Three of these gears pass a wheel motor's torque on in the first stage of its reducer. Each runs 18 mm from the central axis, between a pinion of 18 teeth and a fixed ring of 72, module 0.8 and 20° pressure angle. It turns on a ball bearing 5 x 11 x 5 mm on a pin, at up to 1,600 rpm against its carrier. The space along the axis is 6 mm between the carrier and a fixed plate, and the bearing lies in its middle. At peak torque each tooth contact carries 90 N, and the teeth are loaded on both flanks in turn. The reducer is greased for life. With twelve in a base, 2,400 are needed a year.

The centre distance settles the teeth: 2 × 18 / 0.8 − 18 = 27, which also meshes with the ring. The gear is then 23.2 mm over the tips, and neighbours 31.2 mm apart clear each other.

It is 5 mm wide, like its bearing, which leaves 0.5 mm free on each side. At 90 N a tooth root sees about 90 / (5 × 0.8 × 0.35) = 64 MPa, so strength leaves room and wear decides. Hence 16MnCr5 with case-hardened teeth.

The blank is turned and parted off, the teeth are hobbed, and the bore is ground after hardening so that it runs true to them. The bore is 10.994 mm and holds the bearing by a light press fit, with no shoulder or ring. Between bore and tooth roots 4.3 mm of steel remain. The teeth are 0.06 mm thinner than nominal for backlash.

The model, in CadQuery:

```python
"""First planet."""

import math
import cadquery as cq

FIT_K5 = 0.003
MODULE, PRESSURE_ANGLE, BACKLASH = 0.8, 20, 0.06  # two planetary stages, 5:1 and 3:1
PLANET_TEETH = 27
FACE_WIDTH = 5
RACE_R = 5.5 - FIT_K5  # a bearing 685 in the first planets


def polar(r, angle):
    return r * math.cos(math.radians(angle)), r * math.sin(math.radians(angle))


def tip_r(teeth):
    return MODULE * (teeth / 2 + 1)


def tooth_flanks(teeth, root, tip, thinner):
    """For each tooth its two involute flanks as lists of points, anticlockwise; a tooth stands on +x."""
    pitch, alpha = MODULE * teeth / 2, math.radians(PRESSURE_ANGLE)
    base = pitch * math.cos(alpha)

    def half_angle(r):
        roll = math.acos(min(base / r, 1))
        return math.degrees((math.pi * MODULE / 2 - thinner) / (2 * pitch) + math.tan(alpha) - alpha - math.tan(roll) + roll)

    radii = [root, base, (base + tip) / 2, tip]
    return [([polar(r, 360 * k / teeth - half_angle(r)) for r in radii], [polar(r, 360 * k / teeth + half_angle(r)) for r in reversed(radii)])
            for k in range(teeth)]


def gear_outline(teeth, root, tip, thinner):
    flanks = tooth_flanks(teeth, root, tip, thinner)
    outline = cq.Workplane("XY").moveTo(*flanks[-1][1][-1])
    for rise, fall in flanks:
        outline = (
            outline.lineTo(*rise[0])
            .lineTo(*rise[1])
            .threePointArc(rise[2], rise[3])
            .lineTo(*fall[0])
            .threePointArc(fall[1], fall[2])
            .lineTo(*fall[3])
        )
    return outline.close()


result = (
    gear_outline(PLANET_TEETH, MODULE * (PLANET_TEETH / 2 - 1.25), tip_r(PLANET_TEETH) - 0.005, BACKLASH)
    .moveTo(0, 0)
    .circle(RACE_R)
    .extrude(FACE_WIDTH)
    # both rims of the bore
    .edges(cq.selectors.BoxSelector((-1, -1, -1), (1, 1, FACE_WIDTH + 1)))
    .chamfer(0.3)
)
```
